A 5 kg battery pack sits in an open tray in a robot that drops off kerbs. Something has to hold it down and still let a mechanic take it out with one tool. Heights are from the tray's top flanges, widths from the pack's middle.
- The pack is 170 mm wide and 220 long, and its top is at 37 mm.
- A foam pad, 160 × 30 × 5 mm, lies on the pack and should be squeezed to about 3.5 mm.
- One M5 thread in each flange, at ±98 mm, halfway along the pack. The flanges end at ±107.
- Posts stand on the same lines, 60 mm to either side of those threads.
- An electronics deck lies above; keep below 46 mm.
- Jolts of 3 g lift the pack with 150 N.
- The hull is closed and dry. 150 a year.

A hat-shaped strap over the pack's middle needs only two screws. It is 2 mm 5052-H32, laser-cut and bent four times, which this alloy takes at a radius of 2 mm.

The inside is 172 mm wide, 1 mm clear of the pack on each side. The crown's underside lies at 40.5 mm, which squeezes the foam by up to 1.5 mm, and its top at 42.5 mm, below the deck. The feet run out to ±107 mm with a 5.5 mm hole each.

The strap is 40 mm wide, so the 30 mm pad lies fully under it and the posts stay clear. Taken as a plain beam under 150 N spread over 172 mm, the crown sees 3.2 N m, or about 120 MPa, against some 190 at yield. The bent walls stiffen it further.

The part in CadQuery (millimetres):

```python
"""Battery strap. Drawn crown down: the crown's outer face is on z = 0, and the feet bear on the tray's flanges at z = 42.5.
It is turned over to lie crown up over the battery"""

import cadquery as cq

clearance = {3: 3.4, 4: 4.5, 5: 5.5, 6: 6.6, 8: 9}  # ISO 273 medium
hull_t = 1.5
floor_z = 84
battery_w = 170
battery_h = 150
pad_gap = 3.5
bay_w = battery_w + 2
tray_z = 202
tray_reach = 107
post_x = 98
strap_w, strap_t = 40, 2
battery_z = floor_z + hull_t + pad_gap


def hat(height, length, t):
    """A hat section round the battery bay, along y, with its crown on z = 0."""
    half, root = bay_w / 2 - t, bay_w / 2 + 2 * t
    return (
        cq.Workplane("XZ")
        .lineTo(half, 0)
        .tangentArcPoint((2 * t, 2 * t))
        .lineTo(bay_w / 2 + t, height - 2 * t)
        .tangentArcPoint((t, t))
        .lineTo(tray_reach, height - t)
        .lineTo(tray_reach, height)
        .lineTo(root, height)
        .tangentArcPoint((-2 * t, -2 * t))
        .lineTo(bay_w / 2, 2 * t)
        .tangentArcPoint((-t, -t))
        .lineTo(0, t)
        .close()
        .extrude(length / 2, both=True)
        .edges("|Z")
        .edges(">X")
        .fillet(3)
        .mirror("YZ", union=True)
    )


strap_z = battery_z + battery_h + pad_gap + strap_t

strap = hat(strap_z - tray_z, strap_w, strap_t)
strap = (
    strap.faces(">Z")
    .workplane(origin=(0, 0, 0))
    .pushPoints([(-post_x, 0), (post_x, 0)])
    .hole(clearance[5])
)

result = strap
```
